- Joins an underwater vehicle's 1,100 V tether to its transformer, and its fibre to the next cable. One a vehicle, 12 a year.
- Filled with oil at the sea's pressure, at most 1 bar above it. No air may stay inside.
- Datum: the centre of the box's top face.
- Hangs from a deck on four M6 screws, 85 mm fore and aft and 121 mm to each side, with round spacers, 20 mm across, above. It must come out while the deck's top is covered.
- Contents: a terminal block 40 mm long, 124 mm wide and 40 mm high, on two M4 screws 110 mm apart, and an M3 earth screw.
- Aft side: three connectors and a hose union, all M12 × 1.5, with sleeves up to 22 mm.
- A gasketed lid closes it from below.
- Room: 130 mm ahead of the datum, 320 mm across, 140 mm deep with its lid.

Oil balances the sea, so the box need only hold 1 bar. On the 202 × 192 mm opening that is 3.9 kN, or 320 N for each of twelve M5 lid screws. The 14 mm walls are there to hold those screws beside a broad gasket face, and to give the M12 ports enough thread.

I mill the box from one aluminium block. At twelve a year this needs no tooling, and there is no weld to leak. It measures 230 × 220 × 88 mm, with a 15 mm floor that becomes its roof when it hangs.

A flange, 22 mm wide and 10 mm thick, stands out on both sides. Its screws go up from below, so nothing above needs to be removed. An M5 bleed port through the roof lets the air out.

The four M12 ports are 50 mm apart, which leaves 28 mm between sleeves for fingers. The outside is painted.

The model, in CadQuery:

```python
"""Junction box, drawn upside down: the origin is the centre of its top face as it hangs, Z points down and X aft."""

import math
import cadquery as cq

SIDES = (-1, 1)
PITCH = {3: 0.5, 4: 0.7, 5: 0.8, 6: 1, 8: 1.25, 10: 1.5, 12: 1.75, 20: 2.5}
CLEAR = {3: 3.4, 4: 4.5, 5: 5.5, 6: 6.6, 8: 9, 10: 11, 12: 13, 20: 21}
PORT_D = 12
NIPPLE_D = 5
JBOX = (230, 220, 88)
CASE_WALL = 14
CASE_FLOOR = 15
CASE_CORNER = 12
JBOX_HANGERS, JBOX_PORT_Y, JBOX_PORT_Z, TERMINAL_SCREW = (85, 121), (-75, -25, 25, 75), 48, 55
JBOX_FLANGE = (22, 10)  # screwed up from below, so that the box comes out while the deck's top is covered
JBOX_EARTH = (60, 70)
JBOX_BLEED = (90, 0)


def four(x, y):
    return [(i * x, j * y) for i in SIDES for j in SIDES]


def on(part, z, points):
    """Places on the part at height z, looking up."""
    return part.copyWorkplane(cq.Workplane("XY", origin=(0, 0, z))).pushPoints(points)


def tapped(places, d, depth):
    """A tapped hole down from each location, with its core hole running on."""
    pitch = PITCH[d]
    return places.cboreHole(d - pitch, d, depth, depth + math.ceil(2 * pitch))


def flat_plate(length, width, thickness, corner=3, z=0):
    return (
        cq.Workplane("XY", origin=(0, 0, z))
        .box(length, width, thickness, centered=(True, True, False))
        .edges("|Z")
        .fillet(corner)
    )


def case_screws(length, width):
    x, y = length / 2 - CASE_WALL / 2, width / 2 - CASE_WALL / 2
    return [*four(x - 2, y - 2), *(four(round(x / 3), y) + four(x, round(y / 3)) if width > length / 1.5 else [(0, -y), (0, y)])]


length, width, height = JBOX
cavity = flat_plate(
    length - 2 * CASE_WALL, width - 2 * CASE_WALL, height - CASE_FLOOR, CASE_CORNER, z=CASE_FLOOR
)
flange = flat_plate(length, width + 2 * JBOX_FLANGE[0], JBOX_FLANGE[1], CASE_CORNER)

box = flat_plate(length, width, height, CASE_CORNER).cut(cavity).union(flange)
box = on(box, JBOX_FLANGE[1], four(*JBOX_HANGERS)).hole(CLEAR[6], JBOX_FLANGE[1])
box = tapped(on(box, height, case_screws(length, width)), 5, 12)
box = on(box, CASE_FLOOR, [JBOX_BLEED]).hole(NIPPLE_D, CASE_FLOOR)
box = tapped(on(box, CASE_FLOOR, [(0, s * TERMINAL_SCREW) for s in SIDES]), 4, 8)
box = tapped(on(box, CASE_FLOOR, [JBOX_EARTH]), 3, 9)
box = (
    box.copyWorkplane(cq.Workplane("YZ", origin=(length / 2, 0, 0)))
    .pushPoints([(y, JBOX_PORT_Z) for y in JBOX_PORT_Y])
    .hole(PORT_D, CASE_WALL)
)

result = box
```
